Two identical reduction gears sit in the middle of a toy's drive, so we need 400,000 a year. Each takes its drive from a 10-tooth pinion and passes it to a 40-tooth wheel, 4 to 1 both times. Both mates are module 0.5, 20° pressure angle, at 12.5 mm centres; the pinion has a profile shift of +0.35 and the wheel -0.35.

Each gear turns free on a fixed 2 mm steel pin, between thrust faces 6.4 mm apart. Measured from 0.2 mm off the first face, the driving pinion covers at least 0 to 2.4 mm, and the driven wheel lies from 3 to 5.4 mm.

The faster of the two runs at about 2,350 rpm. The worst load comes when a child forces the mechanism: 14 N at the pitch circle of the driven wheel. Grease is applied once, at assembly.

Both tooth rows must run true to one bore, so they are a single acetal moulding with teeth and bore in the same core. Acetal runs well on steel with one greasing.

The wheel has 40 teeth and is 2.4 mm wide. The pinion has 10 teeth and is 3.6 mm long, so it overlaps the driven wheel by 0.6 mm at each side. Together they are 6 mm long, which leaves 0.4 mm of end play.

Ten teeth would be badly undercut. A shift of +0.35 thickens their roots, and the wheel takes -0.35 to keep the 12.5 mm centres. The pinion's root circle is then 4.1 mm, leaving 1 mm of wall around the 2.1 mm bore. At 14 N the root stress is about 14 / (2.4 x 0.5 x 0.3) = 39 MPa, which acetal bears for an occasional overload. Chamfers at both ends of the bore help it onto the pin.

The model, in CadQuery:

```python
"""Compound gear."""

from math import acos, cos, degrees, pi, radians, sin, tan
import cadquery as cq

PINION_TEETH = 10
WHEEL_TEETH = 40
FINE = 0.5
PRESSURE_ANGLE, SHIFT, PINION_THIN, WHEEL_THIN = 20, 0.35, 0.04, 0.16  # profile shift and backlash in modules
WHEEL_W = 2.4
PINION_L = [6.2, 3.6, 3.6]
GEAR_BORE_D = 2.1


def polar(radius, angle):
    return radius * cos(radians(angle)), radius * sin(radians(angle))


def teeth(plane, module, count):
    """An involute spur gear's section, with a tooth on +x."""
    shift, thin = (SHIFT, PINION_THIN) if count == PINION_TEETH else (-SHIFT, WHEEL_THIN)
    pitch, pressure = module * count / 2, radians(PRESSURE_ANGLE)
    base, tip, root = pitch * cos(pressure), pitch + module * (1 + shift), pitch - module * (1.25 - shift)

    def half_tooth(radius):
        roll = acos(min(base / radius, 1))
        return degrees((pi / 2 + 2 * shift * tan(pressure) - thin) / count + tan(pressure) - pressure - tan(roll) + roll)

    start = max(base, root)
    radii = [start, start + 0.4 * (tip - start), tip]
    section = plane.moveTo(*polar(start, -half_tooth(start)))
    for k in range(count):
        angle = 360 * k / count
        up, down = [[polar(r, angle + way * half_tooth(r)) for r in radii[::-way]] for way in (-1, 1)]
        section = section.threePointArc(up[1], up[2]).lineTo(*down[0]).threePointArc(down[1], down[2])
        following = polar(start, angle + 360 / count - half_tooth(start))
        if root < base:
            section = section.threePointArc(polar(root, angle + 180 / count), following)
        else:
            section = section.lineTo(*following)
    return section.close()


length = PINION_L[1]

wheel = teeth(cq.Workplane("XY"), FINE, WHEEL_TEETH).extrude(WHEEL_W)
pinion = teeth(cq.Workplane("XY", origin=(0, 0, WHEEL_W)), FINE, PINION_TEETH).extrude(length)
gear = wheel.union(pinion).faces(">Z").workplane(origin=(0, 0, 0)).hole(GEAR_BORE_D)

# The chamfers at the bore's mouths
gear = (
    gear.edges("%CIRCLE")
    .edges(cq.selectors.BoxSelector((-0.5, -0.5, -1), (0.5, 0.5, WHEEL_W + length + 1)))
    .chamfer(0.3)
)

result = gear
```
